Four brush windows in a motor's rear shield, about 41 x 18 mm, open through a cylindrical seat 107.9 mm across and 27 mm wide, and have to be sealed against dust and splash under a thin steel band whose bore is 110.3 mm when its latch is shut. The band's own ends leave a 3 mm gap over one window, the windows lie 90° apart and come within 1.7 mm of the seat's front edge, and the latch needs about 80 N of steady pull to stay tight. It's opened at every brush change, and 1,000 are needed a year.

Band and seat leave 1.2 mm between them. A 2 mm strip of closed-cell sponge fills that with 0.8 mm of squeeze, enough to seal and to act as the latch's spring. Over the windows the foam has nothing to press on: they take 4 × 41 × 18 = 2,950 mm² out of the strip's 2π × 54 × 26.5 = 8,990 mm² and leave 6,040 mm². The 80 N needs 2π × 80 / 6,040 = 0.083 MPa from the foam, to be confirmed on samples.

The strip is 26.5 mm wide, so it drops between the seat's edges with 0.25 mm to spare each side. In front of the windows that leaves only 1.4 mm of sealing land, the weak spot.

It's one strip wrapped round, with its ends about 0.5 mm apart. That joint must lie on the solid seat between two windows, away from the band's gap, so the foam runs unbroken under the gap. A flat strip needs only a steel-rule die.

CAD program (build123d, mm):

```python
"""Band gasket. At its free thickness, so that it reaches into the shield by its squeeze."""

from build123d import *

SHELL_RECESS = 108
SHELL_SLIP = 0.12
BAND_SEAT_D = SHELL_RECESS - SHELL_SLIP
BAND_W, BAND_T = 26.5, 0.6
GASKET_T, GASKET_SQUEEZE = 2, 0.8  # the sponge seals the windows and is the latch's spring, about 80 N
GASKET_GAP = 0.5
BAND_R = BAND_SEAT_D / 2 + GASKET_T - GASKET_SQUEEZE + BAND_T
radius = BAND_R - BAND_T - GASKET_T
thickness = GASKET_T
gap = GASKET_GAP

with BuildPart() as ring:
    with BuildSketch(Plane.XZ.rotated((0, 0, gap / 2))):
        with Locations((radius + thickness / 2, 0)):
            Rectangle(thickness, BAND_W)
    revolve(axis=Axis.Z, revolution_arc=360 - gap)

result = ring.part
```
